- One of four legs that join an aircraft's hub to its landing skids.
- Datum: the leg's top end; z up, x outward.
- At the top it stands upright in a socket with a 40.2 mm bore, 70 mm deep. An M6 bolt crosses it along x, 36 mm down.
- The skid's axis runs along y, 212 mm out and 631 mm down. Its fitting has a 40.2 mm bore that leans 22° outward and starts 26 mm from that axis. An M6 bolt crosses it along y, 58 mm from the axis.
- A crossbar's clamp, also 40.2 mm in the bore, slides onto the leaning part. Its M6 bolt crosses along y, 345 mm from the skid's axis.
- Load at touchdown: 2.6 kN upward at the skid.
- Wet grass, stones and dust.
- 160 a year.

Upright at the top and leaning 22° below, the leg is one tube with a single bend. A joint there would add weight where the bending is high.

- **Tube:** 40 × 3 mm 6061-T6. The skid is 212 mm outboard, so 2.6 kN gives 551 N m at the socket's mouth. On 3,000 mm³ that is 184 MPa, against a yield of about 270, without help from the crossbar.
- **Bend:** 120 mm radius, three times the diameter, so the wall doesn't buckle. The outside stretches by up to 20/120, or 17%, and T6 is only sure of 10 to 12% before it cracks. So the tube is bent in the softer T4 and aged to T6 afterwards. The bend begins 83 mm below the top, which leaves the 70 mm in the socket straight.
- **Lower end:** cut square, it stands on the floor of the skid's fitting.
- **Bolt holes:** 6.6 mm. The two lower ones run along y, through the sides that bending hardly loads. The top one runs along x, but lies inside the socket, where the bending has already dropped.

CAD program (build123d, mm):

```python
"""Leg."""

import math
from functools import cache
from build123d import *

def sin(degrees):
    return math.sin(math.radians(degrees))


def cos(degrees):
    return math.cos(math.radians(degrees))


def tan(degrees):
    return math.tan(math.radians(degrees))


def polar(radius, degrees):
    return radius * cos(degrees), radius * sin(degrees)


CLEAR = {3: 3.4, 4: 4.5, 5: 5.5, 6: 6.6, 8: 9}  # ISO 273 medium
ARM_COUNT = 8
ARM_STEP = 360 / ARM_COUNT
ARM_ANGLES = [ARM_STEP * (k + 0.5) for k in range(ARM_COUNT)]
ARM_Z = 757
ROOT_R = 396
ROOT_BOTTOM = -71
PLATE_T = 5
FLOOR_Z = ARM_Z + ROOT_BOTTOM
BELLY_Z = FLOOR_Z - PLATE_T
LEG_D, LEG_WALL, LEG_SPLAY, LEG_BEND_R = 40, 3, 22, 120
LEG_X, LEG_Y = polar(ROOT_R, ARM_ANGLES[0])
LEG_FLANGE_T = 8
LEG_BOLT_DROP = 44
LEG_TOP = BELLY_Z - LEG_FLANGE_T
SKID_X = 578
SKID_Z = 42
KNEE_Z = SKID_Z + (SKID_X - LEG_X) / tan(LEG_SPLAY)
SHIN_L = (SKID_X - LEG_X) / sin(LEG_SPLAY)
TEE_SEAT = 26
TEE_BOLT = 58
CROSSBAR_Z = 345
CLAMP_BOLT = 18
CUT = Mode.SUBTRACT
LEG_DOWN = Vector(sin(LEG_SPLAY), 0, -cos(LEG_SPLAY))
LEG_KNEE = Vector(0, 0, KNEE_Z - LEG_TOP)
CLAMP_ON_SHIN = (KNEE_Z - CROSSBAR_Z) / cos(LEG_SPLAY)
LEG_HOLES = [(Vector(0, 0, LEG_FLANGE_T - LEG_BOLT_DROP), Vector(1, 0, 0)), (LEG_KNEE + LEG_DOWN * (CLAMP_ON_SHIN - CLAMP_BOLT), Vector(0, 1, 0)),
             (LEG_KNEE + LEG_DOWN * (SHIN_L - TEE_BOLT), Vector(0, 1, 0))]


@cache
def make_leg():
    with BuildPart() as leg:
        with BuildLine() as path:
            FilletPolyline((0, 0, 0), LEG_KNEE, LEG_KNEE + LEG_DOWN * (SHIN_L - TEE_SEAT), radius=LEG_BEND_R)
        with BuildSketch():
            Circle(LEG_D / 2)
            Circle(LEG_D / 2 - LEG_WALL, mode=CUT)
        sweep(path=path.line)
        for at, way in LEG_HOLES:
            with Locations(Plane(at, z_dir=way)):
                Cylinder(CLEAR[6] / 2, 2 * LEG_D, mode=CUT)
    return leg.part


result = make_leg()
```
